The filler cap of an oil tank has an outer shell, a flat gasket and a bayonet spring. This plate holds them together. Heights are from the top of the filler neck.

- Neck: 58 mm outside, mouth 42 mm. Its sealing crest is a circle of 26 mm radius; the cap must centre on it.
- Gasket: 57 mm outside, 40 mm inside, 2 mm thick, squeezed to 1.75 mm; the plate must keep it central.
- Spring: a flat stack 1.5 mm thick. Its upper face must lie at -4.1 mm. It is held by two 3.2 mm blind rivets, 8 mm apart, for a grip of 2 to 3.5 mm, and pulls with up to 175 N.
- Shell: stainless 304, 62.5 mm inside, its flat underside at 3.25 mm and its edge at -4.25 mm; joined to the plate for good.
- Quantity: 3,000 a year.

One pressing does all the locating. It is stainless 304, 1.5 mm thick, which fills the space between gasket and shell exactly and makes a 3 mm grip with the spring, inside the rivets' range. Dish and rim form in one stroke, and the rivet holes are pierced afterwards so that they stay round and in place.

The gasket bears on a flat ring at 1.75 mm. From there the middle dips 5.85 mm to reach the spring's height of -4.1 mm. The dish's steep shoulder, 39 mm across, keeps the gasket central by its hole and also clears the neck's mouth. At the bottom is a flat about 15 mm across for the rivets.

At the edge the plate turns down 6 mm. This rim is 59.3 mm inside, so it centres the cap on the neck with 0.65 mm a side. Outside it is 62.3 mm and ends flush with the shell's edge, where a TIG weld joins them.

The part in CadQuery (millimetres):

```python
"""Cap plate. z = 0 is the underside of its flat ring, 1.75 mm above the top of the neck.

NECK_TOP, LAND_Z and CAP_Z are measured from a plane 56 mm below the top of the neck.
"""

import math

import cadquery as cq

T = 1  # sheet of the cap's shell
THICK = 1.5
PLAY = 0.2
NECK_TOP = 56
LAND_Z = 51
CAP_R = 32.25
PLATE_RIM, PLATE_FLAT_R = 6, 8  # the plate's rim centres the cap on the neck
GASKET_ID = 40
GASKET_T = 2
SQUEEZE = 0.25
LEAF_BEND = 0.9
RIVET_HOLE = 3.3
RIVET_PITCH = 8
CAP_Z = NECK_TOP + GASKET_T - SQUEEZE + THICK
PLATE_R = CAP_R - T - THICK - PLAY / 2
PLATE_DEPTH = CAP_Z - THICK - LAND_Z - LEAF_BEND
RIVETS = [(0, side * RIVET_PITCH / 2) for side in (-1, 1)]
PLATE_SKIN = [(0, -PLATE_DEPTH), (PLATE_FLAT_R, -PLATE_DEPTH, 4), (GASKET_ID / 2 - 1.5, -3, 3), (GASKET_ID / 2 - 0.5, 0, 1.5),
              (PLATE_R, 0, 1.5), (PLATE_R, -PLATE_RIM)]


def sheet_section(skin, thickness):
    corners = [cq.Vector(p[0], p[1]) for p in skin]
    runs = [(b - a).normalized() for a, b in zip(corners, corners[1:])]

    # ends of the straight runs, each with its direction
    ends = [(corners[0], runs[0])]
    for corner, p, before, after in zip(corners[1:-1], skin[1:-1], runs, runs[1:]):
        reach = p[2] * math.tan(before.getAngle(after) / 2)
        ends += [(corner - before * reach, before), (corner + after * reach, after)]
    ends.append((corners[-1], runs[-1]))

    near = [(p.x, p.y) for p, run in ends]
    far = [(p.x - run.y * thickness, p.y + run.x * thickness) for p, run in reversed(ends)]

    section = cq.Workplane("XZ").moveTo(*near[0]).lineTo(*near[1])
    for i in range(2, len(near), 2):
        section = section.tangentArcPoint(near[i], relative=False).lineTo(*near[i + 1])
    section = section.lineTo(*far[0]).lineTo(*far[1])
    for i in range(2, len(far), 2):
        section = section.tangentArcPoint(far[i], relative=False).lineTo(*far[i + 1])
    return section.close()


plate = (
    sheet_section(PLATE_SKIN, THICK)
    .revolve(360, (0, 0, 0), (0, 1, 0))
    .copyWorkplane(cq.Workplane("XY"))
    .pushPoints(RIVETS)
    .hole(RIVET_HOLE)
)

result = plate
```
